A packing cell has two parallel beams across its open roof, 2.8 m above the floor. The integrator wants a flat place on them for small equipment of their own.

- The beams' centres are 430 mm apart. Each is 76.2 mm wide, and their tops are level.
- Each beam has two M6 threads on its centreline, 200 mm apart, in line with those of the other beam.
- Carry 10 kg anywhere between the beams.
- Do not project beyond the beams' outer faces, 506 mm apart.
- The hall is dry.
- 30 a year.

The plate spans 430 mm between screw lines and carries about 100 N. Mild steel sheet of 4.76 mm, 245 mm wide, does this flat: 100 x 430 / 4 over a section modulus of 925 mm³ gives 12 MPa, and it sags about 0.4 mm. It needs no folded edges, so laser cutting and powder coating finish it.

At 500 mm long it stops 3 mm inside each beam's outer face. The 245 mm width leaves 22.5 mm from each hole's centre to the edge. The four holes are 6.6 mm for M6, enough to take up small errors in the beams' spacing. The corners have a 5 mm radius. The rest is left undrilled, since the equipment is not known yet and the integrator can drill where it suits.

The part in CadQuery (millimetres):

```python
"""Roof plate."""

import cadquery as cq

PANE = 4.76
CLEAR = {3: 3.4, 4: 4.5, 5: 5.5, 6: 6.6, 8: 9.0, 10: 11.0, 12: 13.5, 16: 17.5, 20: 22.0}
BEAM_X = 215
ROOF_PLATE = (500, 245)
ROOF_PLATE_PITCH = 200


result = (
    cq.Workplane("XY")
    .box(*ROOF_PLATE, PANE, centered=(True, True, False))
    .edges("|Z")
    .fillet(5)
    .faces(">Z")
    .workplane(origin=(0, 0, PANE))
    .rarray(2 * BEAM_X, ROOF_PLATE_PITCH, 2, 2)
    .hole(CLEAR[6])
)
```
